- Needed: 2,000 a year, for the large joints of a robot arm. The part leads a 4.2 mm bundle of wires along the joint's axis and carries the output's rotation back to an encoder ring.
- Datum: the floor of its seat in the output flange. The seat is 21.97 mm across and 4 mm deep, with a 19 mm hole in the floor, and must hold the part without screws.
- From 5 to 10 mm, a 22 mm lip seal runs on it, turning at up to 2,020 rpm in grease.
- From 17 to 118.5 mm it passes through a motor shaft with a 23 mm bore, which it must not touch.
- At 122.5 mm the encoder ring's lip rests on its end. The ring's bore is 22 mm, and it must come off again for service. The ring runs in a bearing, which keeps this end of the part on the axis.
- The wires' plugs are threaded through, and the wires twist by a full turn each way.

The seal decides the surface. It rubs at π × 22 mm × 33.7 rev/s = 2.3 m/s, so the outside is ground and hard anodised. A layer 0.05 mm thick grows outward by half of that, or 0.05 mm on the diameter, so the tube is ground to 21.97 mm and comes out at 22.02 mm. Drawn 6061 tube of 22 x 1.5 mm would leave nothing to grind. Tube of 25 x 3 mm has the right bore; its outside is turned before grinding, and the ends are faced and eased.

One outside diameter, 22.02 mm, serves every neighbour. It presses into the flange by 0.05 mm, and takes the encoder ring with only 0.02 mm, so that the ring can be drawn off. In the motor shaft it leaves 0.49 mm all round.

The 19 mm bore matches the flange's hole, so plugs meet no step, and leaves a 1.5 mm wall. Both mouths are rounded by 0.5 mm, because the wires rub there as they twist. Outside, 0.3 mm chamfers lead the ends into seat and ring. The length is 122.5 mm, which sets the height of the encoder ring.

The model, in build123d:

```python
"""Shoulder wire tube. Its origin is the joint's: the datum, the floor of the flange's seat, lies at z = -80, and the encoder ring's end at z = 42.5."""

from dataclasses import dataclass
from math import acos, pi, radians, sin, sqrt, tan
from build123d import *

UPPER_OFFSET = 176  # sideways from the base axis
WALL = 4
LEAD = 0.5  # radius of the mouths
EDGE = 0.3
HUB_GRIP = 0.02
PORT_STEP = 0.8  # a side port's radius is so much under its housing's
RING_WALL = 2
GEAR_RATIO, GEAR_EFFICIENCY = 101, 0.8
MOTOR_EMF = 30.5  # volts between phases at top speed, of the 34 that a 48 V bridge gives
GEAR_SCREWS = 12
END_TURN = 5
BEARING_W = 7
TUBE_SEAL_W = 5
BRAKE_AT, WASHER_T, STAR_T = 10.5, 1, 2
DISC_AT = BRAKE_AT + 2 * WASHER_T + STAR_T
TUBE_END = 23.5
SPIGOT_R = 41


@dataclass(frozen=True)
class Shaft:
    """The motor shaft's diameters, and what sits on its rear end"""
    name: str
    bore: float
    tube: float
    passage: float
    front: tuple  # bearing: name, bore, outside
    rear: tuple
    steady: tuple  # bearing between the encoder rings, with its width
    preload: int  # newtons, more than the gear's thrust
    seal: float
    tube_seal: float
    rotor: float
    brake: float
    groove: float
    clip_t: float
    cam_screw: tuple
    pin_r: float
    board_r: float
    board_screw_r: float
    output_poles: tuple  # reader, pole pairs of the master track, length of a pair
    motor_poles: tuple
    sockets: tuple  # on the board: power from the wire tube, all from the port, to the motor, data and earth from the wire tube

    cam_screw_r = property(lambda s: (s.bore + s.front[1]) / 4)
    output_track = property(lambda s: s.output_poles[1] * s.output_poles[2] / (2 * pi))
    motor_track = property(lambda s: s.motor_poles[1] * s.motor_poles[2] / (2 * pi))
    motor_ring_r = property(lambda s: round(s.motor_track + 1.5))
    board_flat = property(lambda s: s.board_r - 3.5)
    flats = property(lambda s: s.groove - 0.2)
    friction_d = property(lambda s: s.brake + 14)


LARGE = Shaft("Large", bore=23, tube=22, passage=19, front=("6807", 35, 47), rear=("6806", 30, 42), steady=("6707", 35, 44, 5), preload=260, seal=42, tube_seal=40,
              rotor=40, brake=28, groove=26.6, clip_t=1.5, cam_screw=(3, 10), pin_r=29, board_r=46, board_screw_r=39,
              output_poles=("iC-MU150", 32, 3), motor_poles=("AS5304", 38, 4), sockets=((-3, -35), (28, 20), (37.5, -12.5), (-13, -34)))


@dataclass(frozen=True)
class Joint:
    """One size of joint module. Its origin is where its axis meets the side port's; the cap lies toward +z, the port toward +x."""
    name: str
    radius: float
    out: float  # origin to the output's seam
    port: float  # origin to the port's seam
    band: float  # width of the flat ring
    blend: tuple  # of the port into the barrel: at the crotch, and more toward the flanks
    rim: tuple  # the cap's seat: height on the axis, slant
    cap: tuple  # top, crown, corner radius
    pillar_r: float  # of the cap's screws
    pillars: tuple  # angle of each, and the length of the pillar under it
    plate_angles: tuple
    gear_phase: float
    shaft: Shaft
    gear: int
    gear_face: float
    gear_d: float
    gear_pcd: float
    spline_d: float
    spline_pcd: float
    spline_w: float
    cross_w: float
    brim: float
    pitch_d: float
    screw: int
    gear_screw: int
    output_screw: int
    flange_t: float
    seal_w: float
    stator: tuple  # outside, bore, stack
    clamp: tuple  # radius of the V rim, radius of the screws, seat of their heads, their length
    disc: tuple  # the brake's spring: strip, height of its cone, fitted height
    grams: tuple  # stator, rotor, and the gear's five parts
    drive: tuple  # N m without end and at the controller's limit, degrees a second

    front = property(lambda j: j.band / 2 - j.out)
    cross_at = property(lambda j: j.gear_face + j.spline_w + 1)
    shoulder = property(lambda j: j.cross_at + j.cross_w + j.brim)
    floor = property(lambda j: j.cross_at + j.gear_screw)
    stack_at = property(lambda j: j.shoulder + BEARING_W + 1.5 + END_TURN)
    seat = property(lambda j: j.stack_at + j.stator[2] + END_TURN + 0.5)
    nose = property(lambda j: j.gear_face + TUBE_SEAL_W + 8)
    sleeve_r = property(lambda j: j.stator[0] / 2 + WALL)
    plate_screw_r = property(lambda j: j.stator[0] / 2 + 3.5)
    neck_r = property(lambda j: j.spline_d / 2 + 2.5)
    race_r = property(lambda j: (j.gear_pcd + j.spline_pcd) / 4)
    port_r = property(lambda j: j.radius - PORT_STEP)
    port_web = property(lambda j: 7 if j.clamp else 5)  # takes the arm's moment from the flange's neck to the wall
    port_bore = property(lambda j: j.neck_r - 6 if j.clamp else SPIGOT_R - 8)
    clamp_r = property(lambda j: j.radius - RING_WALL)
    gear_angles = property(lambda j: spaced(GEAR_SCREWS, j.gear_phase))
    pillar_angles = property(lambda j: [angle for angle, _ in j.pillars])
    clip_at = property(lambda j: DISC_AT + j.disc[2])
    motor_torque = property(lambda j: j.drive[0] / GEAR_RATIO / GEAR_EFFICIENCY)
    motor_amps = property(lambda j: round(j.motor_torque * radians(j.drive[2]) * GEAR_RATIO / sqrt(3) / MOTOR_EMF, 1))


SHOULDER = Joint("Shoulder", radius=74, out=88, port=UPPER_OFFSET - 88, band=15, blend=(2, 20), rim=(54.5, 16), cap=(86, 3, 13), pillar_r=66,
                 pillars=((30, 60), (90, 55), (150, 50), (210, 50), (270, 55), (330, 60)), plate_angles=(30, 150, 210, 330), gear_phase=15,
                 shaft=LARGE, gear=32, gear_face=-76, gear_d=142, gear_pcd=132, spline_d=110, spline_pcd=100, spline_w=14, cross_w=23.4,
                 brim=3.6, pitch_d=81.3, screw=5, gear_screw=40, output_screw=25, flange_t=5, seal_w=6, stator=(94, 58, 34), clamp=(61, 66.5, 7, 20),
                 disc=(0.75, 1.15, 1.1), grams=(1150, 330, 230, 450, 480, 960, 980), drive=(280, 330, 120))


def spaced(count, first=0):
    return [first + k * 360 / count for k in range(count)]


def eased(points):
    """A closed outline's corners as (start, middle of the arc or None, end). A third number rounds a corner, or chamfers it if negative."""
    out = []
    for before, corner, after in zip([points[-1], *points], points, [*points[1:], points[0]]):
        at, size = Vector(corner[:2]), corner[2] if len(corner) > 2 else 0
        u, v = (Vector(before[:2]) - at).normalized(), (Vector(after[:2]) - at).normalized()
        half = acos(min(1, max(-1, u.dot(v)))) / 2
        leg = size / tan(half) if size > 0 else -size
        middle = at + (u + v).normalized() * (size / sin(half) - size) if size > 0 else None
        out.append((at + u * leg, middle, at + v * leg))
    return out


def outline(points, plane=Plane.XZ):
    corners = eased(points)
    with BuildSketch(plane) as sketch:
        with BuildLine():
            for (start, middle, end), following in zip(corners, [*corners[1:], corners[0]]):
                if middle is not None:
                    ThreePointArc(start, middle, end)
                elif (end - start).length > 1e-6:
                    Line(start, end)
                if (following[0] - end).length > 1e-6:
                    Line(end, following[0])
        make_face()
    return sketch.sketch


def wire_tube_profile(j, stock=0):
    """Its mouths are rounded for the wires."""
    bore, r, low, high = j.shaft.passage / 2, (j.shaft.tube + HUB_GRIP) / 2 + stock, j.gear_face - j.flange_t + 1, j.seat + TUBE_END
    return [(bore, low, LEAD), (r, low, -EDGE - stock), (r, high, -EDGE - stock), (bore, high, LEAD)]


j = SHOULDER
profile = wire_tube_profile(j)

with BuildPart() as part:
    revolve(outline(profile), Axis.Z)

result = part.part
```
